The panel closes the back of a plate washer and carries its sockets. x runs from the middle of the instrument, z from the bench.

- Lies inside the base's rear wall. M4 screws come from outside at x = -110 and 59, z = 23 and 62; the cover's at x = -106, 99 and 136, z = 90.
- Mains inlet, centred at (159, 63.5): body 28 x 69, snaps into 1.5 to 1.7 of thickness, coating included. Users push its plug and rocker.
- M4 earth stud at (128, 48).
- Six sockets with 6 mm bushes at z = 94.6, from x = 1.5, 12.5 apart.
- A USB socket, 12 x 11 at (87, 95.1), slides in from inside with the six. A hose fitting, 16.2 across at (-27, 102), arrives from above after the panel is in.
- Room: x = -135 to 186, z = 10 to 102, 16 inward.
- Part of the fire enclosure; 300 a year.

Fire enclosure and earthing call for metal. Galvanised steel sheet is laser-cut, bent and powder-coated. At 1.52 plus two coats of 0.06 it is 1.64 thick, inside the inlet's grip.

The inlet's opening, 28.3 x 69.3, leaves only 3.8 of flat sheet beside it and 2.9 above. So the right and lower edges are bent inward into lips 12 deep, which stiffen the panel where plug and rocker are pushed. The lips stop short of their common corner, so they need no weld.

The hose fitting's notch is open at the top, because the fitting comes down from above. The USB socket's is open too, as it ends only 0.4 below the panel's top edge. The six bushes have closed holes of 6.3, since their sockets slide in from inside.

Seven holes of 5.4 take self-clinching M4 nuts, so no one has to hold a nut behind the panel. At x = 99, where the cover's middle screw comes, a nut would be too near the USB socket's notch: its middle would be 5.5 from the edge, and such a nut needs 6.9, or the edge bulges and the nut holds less. So this hole is at x = 101, which leaves 7.5, and the cover's designer is asked to move the cover's hole by the same 2, from x = 99 to 101. That must be settled before the panel is made, or the screw misses its nut. The earth stud is pressed into a hole of 4. Nuts and stud go in before coating, as powder would narrow their holes, and their threads are masked. Powder also insulates, so a disc of 28 round the stud on the inner face, where the earth tag seats, is masked too.

The model, in CadQuery:

```python
"""Rear panel, drawn flat: y is the height above the bench, and z points out of the instrument, from 0 at the panel's inner face."""

import cadquery as cq

SHEET = 1.52                                        # order by thickness: 16 gauge galvanised is 1.61, and too thick for the inlet once coated
CLINCH_HOLE = 5.4                                   # self-clinching nut M4
DECK = 78
PANEL_TOP = 101
PANEL_X, PANEL_LO, PANEL_LIP = (-122, 180), 12, 12  # two bent lips stiffen the panel beside and under the mains inlet
REAR_SCREWS = [(x, z) for x in (-110, 59) for z in (23, 62)]
WASTE_X, WASTE_Z = -27, 102
BOARD_Z = DECK + 10
JACK_X, JACK_PITCH, JACK_Z = 1.5, 12.5, BOARD_Z + 6.6
JACKS = [JACK_X + i * JACK_PITCH for i in range(6)]
USB_X, USB_Z = 87, BOARD_Z + 7.1
MAINS_X = 159
MAINS_Z = 63.5
COVER_SCREWS = [(-106, 90), (101, 90), (136, 90)]   # a clinch nut's middle needs 6.9 to any edge, here the USB socket's notch
MAINS_CUT = (28, 69)
EARTH_AT = (128, 48)

NX = (-1, 0, 0)
NY = (0, -1, 0)
PANEL_BENDS = (PANEL_X[1] - 2 * SHEET, PANEL_LO + 2 * SHEET)                     # where the side lip and the lower lip leave the flat
PANEL_LIPS = ((PANEL_BENDS[1] + 2, PANEL_TOP), (20, PANEL_BENDS[0] - 2))         # from and to, along each bend


def corners(x0, x1, y, reach=0.5):
    """Selects the upright edges near the line from (x0, y) to (x1, y)."""
    return cq.selectors.BoxSelector((x0 - reach, y - reach, -1), (x1 + reach, y + reach, SHEET + 1))


def rear_panel_flat():
    left, (right, low) = PANEL_X[0], PANEL_BENDS
    edge = [(left, low), (right, low), (right, PANEL_TOP), (USB_X + 6.5, PANEL_TOP), (USB_X + 6.5, USB_Z - 6), (USB_X - 6.5, USB_Z - 6), (USB_X - 6.5, PANEL_TOP),
            (WASTE_X + 10, PANEL_TOP), (WASTE_X + 10, WASTE_Z - 10), (WASTE_X - 10, WASTE_Z - 10), (WASTE_X - 10, PANEL_TOP), (left, PANEL_TOP)]
    flat = (
        cq.Workplane("XY")
        .polyline(edge).close()
        .extrude(SHEET)
        .edges("|Z and <X").fillet(3)
        .edges("|Z").edges(corners(WASTE_X - 10, WASTE_X + 10, WASTE_Z - 10)).fillet(5)
        .edges("|Z").edges(corners(WASTE_X - 10, WASTE_X + 10, PANEL_TOP)).fillet(1)
        .edges("|Z").edges(corners(USB_X - 6.5, USB_X + 6.5, USB_Z - 6)).fillet(1)
    )
    for d, places in ((CLINCH_HOLE, REAR_SCREWS + COVER_SCREWS), (6.3, [(x, JACK_Z) for x in JACKS]), (4, [EARTH_AT])):
        flat = flat.faces(">Z").workplane(origin=(0, 0, 0)).pushPoints(places).hole(d)
    mains = (
        cq.Workplane("XY", origin=(MAINS_X, MAINS_Z, 0))
        .box(MAINS_CUT[0] + 0.3, MAINS_CUT[1] + 0.3, 4 * SHEET)
        .edges("|Z").fillet(1)
    )
    return flat.cut(mains)


def lip(plane, length):
    """A bent lip; the plane's x points out of the panel's edge, and its origin lies on the bend."""
    return (
        cq.Workplane(plane)
        .moveTo(-1, 0)
        .lineTo(0, 0)
        .tangentArcPoint((SHEET, -SHEET), relative=False)
        .lineTo(SHEET, SHEET - PANEL_LIP)
        .lineTo(2 * SHEET, SHEET - PANEL_LIP)
        .lineTo(2 * SHEET, -SHEET)
        .tangentArcPoint((0, SHEET), relative=False)
        .lineTo(-1, SHEET)
        .close()
        .extrude(length)
    )


(right, low), (side, lower) = PANEL_BENDS, PANEL_LIPS
result = (
    rear_panel_flat()
    .union(lip(cq.Plane(origin=(right, side[1], 0), xDir=(1, 0, 0), normal=NY), side[1] - side[0]))
    .union(lip(cq.Plane(origin=(lower[1], low, 0), xDir=NY, normal=NX), lower[1] - lower[0]))
)
```
